- A prosthetic arm turns 80° each way under its socket. Four fine wires cross that joint in a slack loop between two facing circuit boards.
- This part anchors the loop on the lower board, so that its movement never reaches the plug.
- Wires: AWG32, about 0.6 mm each over the insulation, or 1.5 mm as a bundle. They run parallel to the board and already have plugs at both ends.
- Room: 10 mm between the boards, shared with the moving loop.
- The load is only the stiffness of the wires, repeated with every turn.
- The board has no hole to spare here.
- 150 a year.

The wires come with their plugs on, so a closed eye won't do. The clip is a small block with a 1.5 mm bore and a 0.7 mm slit along its top. The wires go through the slit one at a time and then fill the bore together. The block alone wouldn't hold them: the slit is 0.1 mm wider than a wire, so each could come out the way it went in, and a 1.5 mm bore doesn't squeeze a 1.5 mm bundle, so the loop could draw it lengthwise and pull at the plug. The wires are therefore bedded in neutral-cure silicone of the alkoxy type, which doesn't attack copper, as the oxime type can. It goes into the bore before the wires and into the slit after them, fills both over the full 2.6 mm, and has a day to set before the joint is turned. It grips 4 x π x 0.6 x 2.6 = 20 mm² of insulation. At only 0.05 N/mm², far below its strength, that holds 1 N, more than the spring of four such thin wires. Silicone doesn't stick to PTFE, so these wires need another insulation.

With no hole in the board, the block is glued down. Its flat foot is 3.6 x 2.6 mm, enough for a load that is only the spring of four thin wires. It stands 3.5 mm high, which leaves 6.5 mm of the gap to the loop.

At 150 a year a mould makes no sense for a piece this size. It is printed in PA12, which is tough and doesn't conduct. The thinnest wall, under the bore, is 0.85 mm.

The part in build123d (millimetres):

```python
"""Loop clip. X points up from the board; the origin lies on the bore's axis, 1.6 above the foot."""

import math
from build123d import *

Z = Vector(0, 0, 1)
CUT = Mode.SUBTRACT


def outline(points, plane=Plane.XY):
    """A flat face through corners (u, v) or (u, v, radius)."""
    corners, edges, ends = [Vector(p[0], p[1]) for p in points], [], []
    for k, p in enumerate(points):
        here = corners[k]
        if len(p) < 3:
            ends.append((here, here))
            continue
        a, b = (corners[k - 1] - here).normalized(), (corners[(k + 1) % len(points)] - here).normalized()
        half = math.acos(a.dot(b)) / 2
        ends.append((here + a * (p[2] / math.tan(half)), here + b * (p[2] / math.tan(half))))
        edges.append(Edge.make_three_point_arc(ends[-1][0], here + (a + b).normalized() * (p[2] / math.sin(half) - p[2]), ends[-1][1]))
    edges += [Edge.make_line(ends[k - 1][1], ends[k][0]) for k in range(len(points)) if (ends[k - 1][1] - ends[k][0]).length > 1e-6]
    return plane * Face(Wire(edges))


def rod(start, along, d, length):
    return Solid.make_cylinder(d / 2, length, Plane(origin=start, z_dir=along))


def block(x0, x1, y0, y1, z0, z1):
    return Solid.make_box(abs(x1 - x0), abs(y1 - y0), abs(z1 - z0), Plane((min(x0, x1), min(y0, y1), min(z0, z1))))


with BuildPart() as part:
    extrude(outline([(-1.6, -1.8), (1.9, -1.8, 1), (1.9, 1.8, 1), (-1.6, 1.8)]), 1.3, both=True)
    # bore and slit are filled with neutral-cure silicone (alkoxy), which alone holds the wires
    add([rod(-2 * Z, Z, 1.5, 4), block(0, 2, -0.35, 0.35, -2, 2)], mode=CUT)

result = part.part
```
